This part grips a smooth rod and pushes it forward each time a caulking gun is squeezed, then slides back along it. The datum is the rod's axis.

The rod is hexagon bar, 7.94 mm across flats and 9.17 mm across corners, with flats above and below. It may be oily, so count on a friction of only 0.1. A 5.35 mm pin pushes your part from behind, between 11.5 and 14.2 mm below the axis, to give 1,000 N of thrust. The pin sits between two trigger cheeks that are 12.2 mm apart and reach up to 6.5 mm below the axis. They should steer your part, which in turn keeps the rod from rolling.

A return spring, 12.5 mm outside and 10.1 mm inside, presses on the front round the rod. At rest the rear face leans on a nose 5.5 mm above the axis. The window around it reaches from 14 mm above to 20.5 mm below. 100,000 a year.

A plate that cocks on the rod does this, provided that it locks at a friction of 0.1. What counts is how far apart its two biting edges lie along the rod.

The hole's flats are 8.05 mm apart. Counterbores from both sides leave a land only 1.6 mm long at the rod's corners. The plate cocks 3.5 degrees, the edges lie 2.1 mm apart, and it locks from 2.1 / (2 x 11.5) = 0.09. With the whole thickness as land it would need more than 0.2. The counterbores are 10 mm across, so the spring still sits on flat metal.

The edges pinch the rod with up to 1,000 x 14.2 / 2.1 = 6.8 kN. So the plate is 4.76 mm C45, stamped, hardened through and zinc plated, and the hole is finished after stamping to keep its edges sharp.

The tail is 11.2 mm wide, with 0.5 mm on each side between the cheeks, and reaches 17.5 mm down, past the pin's lowest point. Above the cheeks the plate widens to about 22 mm, for metal beside the hole.

CAD program (CadQuery, mm):

```python
"""Drive plate."""

from math import cos, radians, tan
import cadquery as cq

IN = 25.4
TRIGGER_T = 1.9
ROD_AF = 5 / 16 * IN
CHEEKS_W = 16
CHEEKS_GAP = CHEEKS_W - 2 * TRIGGER_T
BITE = 8.05
PLATE_HOLE = [(3.4, -BITE / 2, 1.8), (4.85, -1.7, 5), (4.85, 1.7, 5), (3.4, BITE / 2, 1.8)]
LAND = 1.6  # at the rod's corners: so short that the plate locks itself even on an oily rod (friction 0.1)
RELIEF_D, RELIEF_SLOPE = 10, tan(radians(31))  # the land is left by a drill's 118 degree point
RELIEF_APEX = ROD_AF / 2 / cos(radians(30)) * RELIEF_SLOPE
DRIVE_T = 4.76  # 3/16 inch
DRIVE_TAIL_W, DRIVE_TAIL_L = CHEEKS_GAP - 1, 17.5
DRIVE_SIDE = [(DRIVE_TAIL_W / 2, -DRIVE_TAIL_L, 2.5), (DRIVE_TAIL_W / 2, -6, 3), (11, -3.5, 3), (10, 6, 4), (5, 10.5, 2.5)]


def outline(corners):
    """A plate, centred on z = 0, through corners (x, y, radius)."""
    body = (
        cq.Workplane("XY", origin=(0, 0, -DRIVE_T / 2))
        .polyline([corner[:2] for corner in corners])
        .close()
        .extrude(DRIVE_T)
    )
    for x, y, radius in corners:
        if radius:
            body = body.edges(cq.selectors.NearestToPointSelector((x, y, 0))).fillet(radius)
    return body


def both_sides(corners):
    return corners + [(-x, y, radius) for x, y, radius in corners[::-1]]


def relief():
    """The room of a counterbore that ends a plate's land at z = 0."""
    rim = RELIEF_D / 2
    return (
        cq.Workplane("XZ")
        .polyline([(0, -RELIEF_APEX), (rim, rim * RELIEF_SLOPE - RELIEF_APEX), (rim, DRIVE_T), (0, DRIVE_T)])
        .close()
        .revolve(360, (0, 0, 0), (0, 1, 0))
    )


room = relief().translate((0, 0, LAND / 2))
plate = (
    outline(both_sides(DRIVE_SIDE))
    .cut(outline(both_sides(PLATE_HOLE)))
    .cut(room)
    .cut(room.mirror("XY"))
)

result = plate
```
